Cushion between a drone's battery and the aluminium deck it is strapped to.

Centre of the deck as datum, x along the battery, mm:

- Battery 190 × 76, 1.95 kg, its edges rounded by 4; a thin rubber mat of the pad's outline lies between it and the pad
- Deck opening under the battery, 150 × 44 with round ends, must stay free for access to electronics
- Four more windows in the deck, 22 wide with round ends, run outward from under the pad's corners; their inner ends are centred at (±89.6, ±37.1)
- Four M4 button heads, 7.6 across and 2.2 high, stand on the deck at (±30, ±30) and must not touch the pack
- Strap slots in the deck begin at y ±37.1
- Hard landings reach 11 g
- Removable; 200 a year

The pad has to spread the pack's weight and keep it off four screw heads. Foam sheet 3 mm thick stands 0.8 mm above the heads, and is laser-cut to shape with no tool to pay for. It is held by double-sided tape and peels off.

Its outline is 176 × 74 mm. The width just stays inside the strap slots, so the straps run free, and the length ends a little short of the pack.

The middle is cut out to match the deck's 150 × 44 mm opening. Four 9 mm holes clear the screw heads and leave 2.5 mm of foam to the outer edge. About 6,500 mm² of foam remains. The pack's rounded edges miss the outer 3 mm along each side, and the pad's corners hang over the deck's windows, so about 5,340 mm² carries the pack. At 11 g that is 210 N, or some 39 kPa, so the foam must be a firm grade. Corners are rounded by 5 mm.

The part in OpenSCAD (millimetres):

```openscad
// Battery pad.

$fn = 96;

CORE_POST = 30;  // x and y of the four screw heads
HATCH = [150, 44];  // the deck's opening under the battery, for access to electronics
BATTERY_PAD = [176, 74, 3];
PAD_HOLE = 9;

corner_radius = 5;
thickness = BATTERY_PAD[2];

module rounded_rectangle(size, r) {
    offset(r = r)
        square([size[0] - 2 * r, size[1] - 2 * r], center = true);
}

module slot(size) {
    hull()
        for (side = [-1, 1])
            translate([side * (size[0] - size[1]) / 2, 0])
                circle(d = size[1]);
}

linear_extrude(height = thickness)
    difference() {
        rounded_rectangle([BATTERY_PAD[0], BATTERY_PAD[1]], corner_radius);
        slot(HATCH);
        for (x = [-CORE_POST, CORE_POST], y = [-CORE_POST, CORE_POST])
            translate([x, y])
                circle(d = PAD_HOLE);
    }
```
